Design the front end of a small servo motor: it closes the housing, holds the front bearing and is the motor's mounting face. Depths are measured inward from that face.

- Outside: a 52 mm square face with a 40 mm pilot, at most 2.5 mm long, and four M4 screws on a 63 mm circle. It must seat flat.
- The housing begins at 5 mm, with a 40 mm bore and M2.5 threads at (±21.5, ±14.5).
- The bearing, 10 x 22 x 6 mm, starts at 2 mm. It fixes the shaft in both directions, with a standard 22 mm bore circlip behind it. The shaft leaves at 9 mm diameter, with a 13.2 mm circlip in front of the bearing.
- The potted winding begins at 12 mm. A 3 mm peg on it, 4 mm long and 16 mm off the axis at (0, 16), needs a hole to set its angle.

Torque peaks at 2.5 N·m; a spring pushes the shaft with about 27 N. 300 a year.

Pilot, housing spigot and bearing seat must share one axis, or the shaft runs out against the machine. Spigot and seat are therefore milled from 6061 plate in one set-up, the pilot is cut in a second that centres on them, and the part is then painted, with pilot, spigot, bearing seat, groove and joint faces masked. Paint would more than fill the gap of 0.02 mm a side at pilot and spigot, and the joints must stay bare metal to carry the protective earth.

The flange is 5 mm thick. Four M2.5 screws hold it to the housing, with their heads in counterbores 2.8 mm deep, so the mounting face seats flat. Pilot and spigot measure 39.96 mm, for a sliding fit in 40 mm bores.

The spigot reaches in to 10.5 mm and stays 1.5 mm clear of the winding. The bearing seat is cut from this side down to 2 mm, where a shoulder with an 18 mm opening stops the outer ring and lets the shaft's circlip turn freely. A groove 1.1 mm wide and 23 mm across, right behind the bearing, takes the bore circlip, so the bearing is held both ways.

A 3.3 mm hole, 4 mm deep, receives the winding's peg.

The model, in build123d:

```python
"""Front shield."""

import math
from collections import namedtuple
from types import SimpleNamespace
from build123d import *

LEAD_IN = 0.5
SPIGOT_PLAY = 0.04
PITCH = {2: 0.4, 2.5: 0.45, 3: 0.5, 4: 0.7, 5: 0.8, 12: 1, 18: 1, 22: 1, 26: 1}
CLEAR = {2: 2.4, 2.5: 2.9, 3: 3.4, 4: 4.5}
FLANGE, FLANGE_R, FLANGE_T = 52, 4, 5
MOTOR_PILOT = (40, 2.5)
MOTOR_PCD = 63
MOTOR_SCREW = (4, 12)
TIE_AT = (21.5, 14.5)
FRONT_SCREW = (2.5, 8)
FRONT_BORE = (5, 2.8)
FRONT_SPIGOT, FRONT_BEARING_AT = (40, 5.5), 2           # the housing keeps this bore up to the stator's shoulder
BORE_CLIP = (23, 18)
CLIP_GROOVE = 1.1
FRONT_BEARING = (10, 22, 6, 13.8)
PEG = (3, 4)
PEG_AT = 16
PZ = (0, 0, 1)
NZ = (0, 0, -1)
UP = (Align.CENTER, Align.CENTER, Align.MIN)
DOWN = (Align.CENTER, Align.CENTER, Align.MAX)
Holes = namedtuple("Holes", "name kind points way d depth core", defaults=(None,))


def four(a, b):
    return [(a, b), (-a, b), (-a, -b), (a, -b)]


def polar(r, angle):
    return r * math.cos(math.radians(angle)), r * math.sin(math.radians(angle))


def rounded_box(w, h, r):
    return [(x, y, r) for x, y in four(w / 2, h / 2)]


def outline(corners):
    """A face from corners (u, v), or (u, v, radius) where they are rounded."""
    with BuildSketch() as face:
        Polygon(*[c[:2] for c in corners], align=None)
        for r in sorted({c[2] for c in corners if len(c) > 2}):
            spots = [c[:2] for c in corners if c[2:] == (r,)]
            fillet([v for v in face.vertices() if any(math.dist((v.X, v.Y), s) < 1e-4 for s in spots)], r)
    return face.sketch


def mouths(holes, sunk=0.0):
    """A place on each hole's axis, so far below its mouth, with Z pointing out of it."""
    return [Plane(Vector(p) + Vector(holes.way) * sunk, z_dir=-Vector(holes.way)).location for p in holes.points]


def pilot_hole(holes):
    """Diameter and depth of what the twist drill leaves."""
    if holes.kind == "tap":
        return holes.d - PITCH[holes.d], holes.core or holes.depth + 3 * PITCH[holes.d]
    return (holes.d - 0.2, holes.core or holes.depth + 1) if holes.kind == "ream" else (holes.d, holes.depth)


def drill(*sets):
    """Cuts these holes in the part that is being built."""
    for holes in sets:
        r, (core, deep) = holes.d / 2, pilot_hole(holes)
        wall = [(r + LEAD_IN, 0), (r, -LEAD_IN)] if holes.kind == "seat" else [(r, 0)]
        wall += [(r, -holes.depth)] + ([(core / 2, -holes.depth), (core / 2, -deep)] if deep > holes.depth else [])
        point = 0 if holes.kind in ("flat", "seat") or core > 12 else 0.3 * core
        tool = revolve(Plane.YZ * outline([(0, 0), *wall, (0, -deep - point)]), Axis.Z, mode=Mode.PRIVATE)
        with Locations(*mouths(holes)):
            add(tool, mode=Mode.SUBTRACT)


MOTOR_POINTS = [polar(MOTOR_PCD / 2, 45 + 90 * k) for k in range(4)]
FLANGE_OUTLINE = rounded_box(FLANGE, FLANGE, FLANGE_R)


def tie_points(z):
    return [(*p, z) for p in four(*TIE_AT)]


FRONT_INSIDE = FLANGE_T + FRONT_SPIGOT[1]
COLLAR_AT = FRONT_BEARING_AT + FRONT_BEARING[2]
FRONT = SimpleNamespace(
    bearing=Holes("bearing seat", "seat", [(0, 0, FRONT_INSIDE)], NZ, FRONT_BEARING[1], FRONT_INSIDE - FRONT_BEARING_AT),
    shaft=Holes("shaft passage", "flat", [(0, 0, FRONT_INSIDE)], NZ, FRONT_BEARING[1] - 4, FRONT_INSIDE + MOTOR_PILOT[1]),
    peg=Holes("stator peg", "drill", [(0, PEG_AT, FRONT_INSIDE)], NZ, PEG[0] + 0.3, PEG[1]),
    mount=Holes("flange screws", "drill", [(*p, FLANGE_T) for p in MOTOR_POINTS], NZ, CLEAR[MOTOR_SCREW[0]], FLANGE_T),
    ties=Holes("housing screws", "drill", tie_points(FLANGE_T), NZ, CLEAR[FRONT_SCREW[0]], FLANGE_T),
    heads=Holes("counterbores", "flat", tie_points(0), PZ, *FRONT_BORE))

with BuildPart() as part:
    Cylinder((MOTOR_PILOT[0] - SPIGOT_PLAY) / 2, MOTOR_PILOT[1], align=DOWN)
    Cylinder((FRONT_SPIGOT[0] - SPIGOT_PLAY) / 2, FRONT_INSIDE, align=UP)
    rims = part.edges().filter_by(GeomType.CIRCLE).sort_by(Axis.Z)
    chamfer([rims[0], rims[-1]], LEAD_IN)
    extrude(outline(FLANGE_OUTLINE), FLANGE_T, dir=PZ)
    drill(FRONT.bearing, FRONT.shaft, FRONT.peg, FRONT.mount, FRONT.ties, FRONT.heads)
    with Locations((0, 0, COLLAR_AT)):
        Cylinder(BORE_CLIP[0] / 2, CLIP_GROOVE, align=UP, mode=Mode.SUBTRACT)

result = part.part
```
